We need the panel that holds the off switch and the charging socket in the side of a robot vacuum cleaner.

Datum: the centre of the shell's opening, on a flat plane 150 mm from the robot's axis; z points outward, y up. The opening is 38 mm high, 29.8 mm wide at its foot and 29.0 mm at its top. It is open at its foot, where the panel stands on the chassis's rim at y = -19. The shell is 3 mm thick, with an outside radius of 158 mm at the foot, leaning in by 1°. Behind it stand two upright ribs, about 2 mm wide, at x = ±17, reaching z = 0.8 at the foot and 0.5 at their tops, 11 mm above centre. The shell is lowered over the panel last.

The switch snaps into a 13.5 x 8.5 mm cut-out under a 15 x 10.5 mm flange. The socket has an M8 thread, a 10 mm flange and a nut behind. Thumb and plug push with up to 30 N. Both must sit below the shell's surface. 50,000 a year.

Shell and ribs can trap the panel between them, so it needs no screws. Two wings, 2 mm thick, reach 4.5 mm past each side. The ribs back them against a push, and the shell's inner face holds them against a pull. At 30 N each wing carries 15 N on a lever of about 3.6 mm, only a few MPa.

The face is up to 28.6 x 37.8 mm, which leaves 0.2 to 0.6 mm at each side of the tapered opening. From it a funnel with 22° walls runs 7.2 mm down to a 2 mm floor, so switch and socket are sunk and fingers still reach them. The switch sits 8 mm above centre and the socket 7 mm below, which leaves 4.7 mm between their flanges.

It is injection moulded in black ABS. The back of the skirt slopes at 24°, following the funnel, so the part draws straight out of two mould halves that meet at its wings.

The part in CadQuery (millimetres):

```python
"""Side panel. z points out of the shell; the switch and the socket sit on the floor of the funnel."""

import cadquery as cq

DRAFT = 1
THIN_WALL = 2
PANEL_W = 29
PANEL_H = 38
PANEL_WAIST = 2.8

w, h, waist, mouth = PANEL_W / 2 - 0.2, PANEL_H / 2 - 0.1, PANEL_WAIST, 7.2

outline = cq.Sketch().rect(2 * w, 2 * h).vertices().fillet(0.6)
rim = cq.Workplane("XY", origin=(0, 0, waist)).placeSketch(outline).extrude(mouth - waist, taper=DRAFT)
funnel = cq.Workplane("XY", origin=(0, 0, waist)).rect(2 * w, 2 * h).extrude(-THIN_WALL - waist, taper=24)
# wings behind the shell
wings = cq.Workplane("XY", origin=(0, 0, waist)).rect(2 * (w + 4.5), 30).extrude(-THIN_WALL, taper=DRAFT)
pocket = (
    cq.Workplane("XY", origin=(0, 0, mouth))
    .rect(2 * (w - 1.5), 2 * (h - 1.5))
    .extrude(-mouth, taper=22)
)

panel = (
    rim.union(funnel)
    .union(wings)
    .cut(pocket)
    .copyWorkplane(cq.Workplane("XY"))
    .moveTo(0, 8)
    .rect(13.5, 8.5)  # cut-out of a 15 x 10.5 rocker switch
    .moveTo(0, -7)
    .circle(8.2 / 2)  # M8 barrel socket 5.5 x 2.1
    .cutThruAll()
)

result = panel
```
